- Carries a motor's rotor in two bearings and drives a clamped pulley.
- Datum: the mounting face; plus is into the motor.
- Pulley: 8 mm bore, H7, over the outer 12 mm of a shaft that ends at −20.
- Front bearing: 8 mm bore, 12.5 mm inner ring, from 1.5 to 8.5; held on both sides, in front by a DIN 471 circlip. It is fitted over the pulley end.
- Rotor pack: bores of 8.9 mm, pressed on from the rear, from 12 to 31.1. Behind it a plastic carrier with an 8.95 mm bore reaches 36.3.
- Rear bearing: 6 mm bore, from 41 to 47, pressed against a shoulder.
- Loads: 60 N across at −10, 20 N along, 0.48 N·m peak; 4,700 rpm.
- Indoors, dry. 20,000 a year.

Both journals need micrometre fits and a surface that survives pressing, so the shaft is turned from stainless 420, hardened and ground.

- Diameters fall from a 10 mm collar toward both ends, and each piece slides on from its own side. The collar stops the front bearing at 8.5 and the rotor pack at 12.
- The rotor seat is 9 mm and knurled, 0.1 over the pack's bores, and takes the torque without a key. It runs 4 mm into the carrier.
- The pulley end is ground to 7.99 mm, so the bearing passes over it to its 8.003 mm journal. It must be held to 7.985 to 7.991: the bearing's bore may be as small as 7.992, and the whole of h7, up to 8.000, would let some bind by 0.008. A shallow relief at −7 parts the two.
- The rear journal is 6.003 mm, behind an 8 mm neck that forms the shoulder.
- Bending at the 7.6 mm circlip groove: 60 × 11.5 / 43 = 16 MPa, before the notch effect.

The part in OpenSCAD (millimetres):

```openscad
// Shaft. z = 0 lies in the mounting face. The seat of the core is knurled.

$fn = 96;

FRONT_L = 15.5;
SPIGOT = 2;  // how far the stack enters each bell
SHEET_T = 0.35;
SHEETS = 46;  // both stacks are built to their height +-0.2, with more or fewer sheets as the strip runs
POST_H = 8;
BOARD_T = 1.6;
HUB_GAP = 1.8;  // from the board to the rear hub, over the soldered ends
SHAFT_D = 8;
SHAFT_OUT = 20;
// grinding relief between the shaft end and the bearing journal
STEP_Z = -7;
STEP_W = 0.5;
STEP_DEEP = 0.15;
CENTRE_D = 1.8;
SHAFT_CHAMFER = 0.4;
COLLAR_D = 10;
SEAT_D = 9;
NECK_D = 8;
// journals k5, for bearings of clearance C3; the shaft end keeps to the lower part of h7,
// 7.985 to 7.991, so that the bearing slides over it
JOURNAL_GRIP = 0.003;
END_PLAY = 0.01;
KNURL_OVER = 4;  // how far the knurl runs into the ring carrier
DISC_T = 1.5;
FRONT_BEARING = [8, 22, 7, 12.5];  // 608: bore, outside, width, inner ring
REAR_BEARING = [6, 19, 6, 10.2];  // 626
FRONT_BEARING_Z = 1.5;
CLIP_GROOVE_D = 7.6;
CLIP_GROOVE_W = 0.9;
STACK_L = SHEETS * SHEET_T;
STACK_Z = FRONT_L - SPIGOT;
STACK_END = STACK_Z + STACK_L;
BOARD_Z = STACK_END + POST_H;
COLLAR_Z = FRONT_BEARING_Z + FRONT_BEARING[2];
SEAT_Z = STACK_Z - DISC_T;
CARRIER_Z = STACK_END + DISC_T;
SEAT_END = CARRIER_Z + KNURL_OVER;
REAR_BEARING_Z = BOARD_Z + BOARD_T + HUB_GAP;
SHAFT_END = REAR_BEARING_Z + REAR_BEARING[2];
END_D = SHAFT_D - END_PLAY;
FRONT_JOURNAL_D = FRONT_BEARING[0] + JOURNAL_GRIP;
REAR_JOURNAL_D = REAR_BEARING[0] + JOURNAL_GRIP;

module shaft() {
    end = END_D / 2;
    r = FRONT_JOURNAL_D / 2;
    seat = SEAT_D / 2;
    rear = REAR_JOURNAL_D / 2;
    c = SHAFT_CHAMFER;
    relief = SHAFT_D / 2 - STEP_DEEP;
    centre = CENTRE_D / 2 / tan(30);
    clip_z = FRONT_BEARING_Z - CLIP_GROOVE_W;

    // A half section through [radius, z] corners, revolved about z.
    rotate_extrude()
        polygon([
            [0, centre - SHAFT_OUT], [CENTRE_D / 2, -SHAFT_OUT],
            [end - c, -SHAFT_OUT], [end, c - SHAFT_OUT],
            [end, STEP_Z - STEP_W], [relief, STEP_Z - STEP_W],
            [relief, STEP_Z], [r, STEP_Z],
            [r, clip_z], [CLIP_GROOVE_D / 2, clip_z],
            [CLIP_GROOVE_D / 2, FRONT_BEARING_Z], [r, FRONT_BEARING_Z],
            [r, COLLAR_Z], [COLLAR_D / 2, COLLAR_Z],
            [COLLAR_D / 2, SEAT_Z], [seat, SEAT_Z],
            [seat, SEAT_END], [NECK_D / 2, SEAT_END + 1],
            [NECK_D / 2, REAR_BEARING_Z], [rear, REAR_BEARING_Z],
            [rear, SHAFT_END - c], [rear - c, SHAFT_END],
            [CENTRE_D / 2, SHAFT_END], [0, SHAFT_END - centre]
        ]);
}

shaft();
```
